A small floral badge decorates each side of a toy carriage, between its wheels. It sits on a flat wall 1.5 mm thick, in two holes of 2.62 mm that are 14 mm apart on a level line; take the point midway between them as datum. The two wheels are 42 mm across, with centres 31.5 mm to each side and 13 mm below the datum, and their inner faces turn only 1 mm out from the wall. The front axle floats, so the front wheel can also rise 0.6 mm from there. Behind the wall there is free room. Children will pick at the badge, so it must not come off without breaking. Each toy has two, which makes 200,000 a year.

The wheels decide the outline. Any badge with visible relief stands further out than their inner faces, so it has to fit in the space between the two circles, which widens upward. I draw seven overlapping round blossoms: a large one low in the middle and smaller ones rising to each side, 30 mm wide in all. The outermost come within 0.6 mm of the wheels, and the front wheel still clears by 0.3 mm when it has risen all the way.

It is moulded in ABS with the colour in the material, so it needs no paint. The plate is 1.2 mm thick, and low domed buds bring it to 2.2 mm. The back is flat, which gives a simple parting plane with the pegs on one side.

Two 2.4 mm pegs pass through the wall and are melted down behind it to heads 4.3 mm across. These cannot be drawn back through 2.62 mm holes, and two pegs also stop the badge turning.

The part in CadQuery (millimetres):

```python
"""Ornament. A spray of blossoms; its back lies on z = 0."""

from math import cos, radians, sin
import cadquery as cq

WALL = 1.5
PEG = 2.4
STAKE_D, STAKE_H = 1.8, 0.48                            # head of a heat-staked stud, in stud diameters
ORNAMENT_PEG = 7


def polar(at, r, angle):
    return (at[0] + r * cos(radians(angle)), at[1] + r * sin(radians(angle)))


def dome_on(at, d, high):
    """A rounded stud that stands on a plane: the cap of a ball."""
    x, y, z = at
    r = (d * d / 4 + high * high) / (2 * high)
    ball = cq.Workplane(cq.Plane((x, y, z + high - r), (0, 0, -1), (1, 0, 0))).sphere(r)
    return ball.intersect(cq.Workplane("XY", origin=at).circle(d).extrude(high + 1))


blossoms = [(0, -1.6, 8.2), (-6.4, -3.6, 4.6), (6.4, -3.6, 4.6), (-10.4, 2.6, 4.6), (10.4, 2.6, 4.6), (-4.4, 3.6, 4.4), (4.4, 3.6, 4.4)]
ornament = cq.Workplane("XY")
for x, y, r in blossoms:
    ornament = ornament.moveTo(x, y).circle(r).extrude(1.2)
for x, y, r in blossoms[1:]:
    ornament = ornament.union(dome_on((x, y, 1.2), 5.6, 1))
for k in range(5):
    ornament = ornament.union(dome_on((*polar((0, -3.6), 2.5, 90 + 72 * k), 1.2), 2.6, 0.8))
ornament = ornament.union(dome_on((0, -3.6, 1.2), 2.2, 0.8))

# two studs on the back, staked behind a wall
pegs = [(s * ORNAMENT_PEG, 0) for s in (1, -1)]
ornament = ornament.union(cq.Workplane("XY").pushPoints(pegs).circle(PEG / 2).extrude(-WALL))
ornament = ornament.union(
    cq.Workplane("XY", origin=(0, 0, -WALL)).pushPoints(pegs).circle(STAKE_D * PEG / 2).extrude(-STAKE_H * PEG)
)

result = ornament
```
